This beam joins the two side members of a 10 kV switch, 464 mm apart, and carries three post insulators on its front; 300 are needed a year, for indoor use. Measured from the middle of its front face, the insulators' M12 screws sit at 0 and 200 mm to either side, each with an 8 mm locating pip 28 mm away (to the right on the left and middle ones, to the left on the right one), an M8 bolt for an earthing braid sits 129 mm right and 7 mm down, and a 12 mm upright interlock bar must slide through 217 mm right and 27 mm behind the face. Behind the middle sits a rubber buffer 66 mm wide and 34 mm high, and a shaft support standing on top and welded to a like beam above, 21 mm left of the middle and 8 to 36 mm behind the face, pushes backwards with about 4 kN at each stroke.

I fold a channel from 4 mm S355, 50 mm high and 40 mm deep, open to the back. The web takes the insulators. The flanges are deep enough to stand under the whole foot of the shaft support, and 42 mm between them leaves room for the 34 mm buffer.

Taken as simply supported, 4 kN near the middle of 464 mm gives 464 N·m. The channel has about 3,000 mm³ that way, so 155 MPa. But the push comes in on the top flange, 25 mm above the channel's middle, and so also twists the open channel with 100 N·m. If this beam had to bear the twist alone, warping would add about 130 MPa at the top flange's rear edge: 285 MPa in all, a factor of only 1.2 in S355. The beam above holds part of the twist back through the shaft support, but I can't count on a factor of two for a blow that I can only estimate. The blow must be measured on the first switch before the other beams are made.

The two flanges also guide the interlock bar at two points 46 mm apart, which saves a separate guide. Those 12.3 mm holes are drilled in line after folding, since holes cut in the flat would wander with the bends. The insulators get 12.5 mm holes for their screws and 8.3 mm holes for their pips; the braid's bolt gets 9 mm.

The model, in CadQuery:

```python
"""Lower cross beam. Its flanges guide the interlock bar; the earthing strap is bolted inside its web."""

import cadquery as cq

CLEAR = {4: 4.5, 5: 5.5, 6: 6.6, 8: 9, 10: 11, 12: 13.5}
DEPTH = 800
POST = 40
REAR_RAIL = 25
REAR_RAIL_Y = DEPTH - POST - REAR_RAIL
SWITCH_X, POLE_PITCH = -31, 200
POLE_X = [SWITCH_X + k * POLE_PITCH for k in (-1, 0, 1)]
UPRIGHT = (32, 80)
MOUNT_Y = REAR_RAIL_Y - UPRIGHT[1]
WEB_X = 232
MEMBER_D = 70
BEAM_Y = MOUNT_Y - MEMBER_D
BEAM_H, BEAM_D, BEAM_T = 50, 40, 4
LOWER_Z = 1228
SHAFT_Y = 612
PIP_R = 28
PIP_HOLE = 8.3
FOOT_HOLE = 12.5
PIP_SIDES = (1, 1, -1)  # by pole
STRAP_X = 98
STRAP_SCREW_Z = 1221
CAM_X = POLE_X[2] + 17
INTERLOCK_HOLE = 12.3


def channel(high, deep, length, thick):
    """A folded beam along x, its face on y = 0 and its flanges to the back."""
    inside = (
        cq.Workplane("XY", origin=(0, thick, 0))
        .box(length, deep - thick, high - 2 * thick, centered=(True, False, True))
        .edges("|X and <Y")
        .fillet(thick)
    )
    return (
        cq.Workplane("XY")
        .box(length, deep, high, centered=(True, False, True))
        .edges("|X and <Y")
        .fillet(2 * thick)
        .cut(inside)
    )


def insulator_seat(x, side):
    """The holes for an insulator's screw, and for its pip on that side."""
    return (
        cq.Workplane("XZ")
        .moveTo(x, 0)
        .circle(FOOT_HOLE / 2)
        .moveTo(x + side * PIP_R, 0)
        .circle(PIP_HOLE / 2)
        .extrude(-BEAM_T)
    )


def make_upper_cross_beam():
    beam = channel(BEAM_H, BEAM_D, 2 * WEB_X, BEAM_T)
    for x, side in zip(POLE_X, PIP_SIDES):
        beam = beam.cut(insulator_seat(x - SWITCH_X, side))
    return beam


interlock_hole = (
    cq.Workplane("XY")
    .moveTo(CAM_X - SWITCH_X, SHAFT_Y - BEAM_Y)
    .circle(INTERLOCK_HOLE / 2)
    .extrude(BEAM_H / 2, both=True)
)
strap_hole = (
    cq.Workplane("XZ")
    .moveTo(STRAP_X - SWITCH_X, STRAP_SCREW_Z - LOWER_Z)
    .circle(CLEAR[8] / 2)
    .extrude(-BEAM_T)
)

result = make_upper_cross_beam().cut(interlock_hole).cut(strap_hole)
```
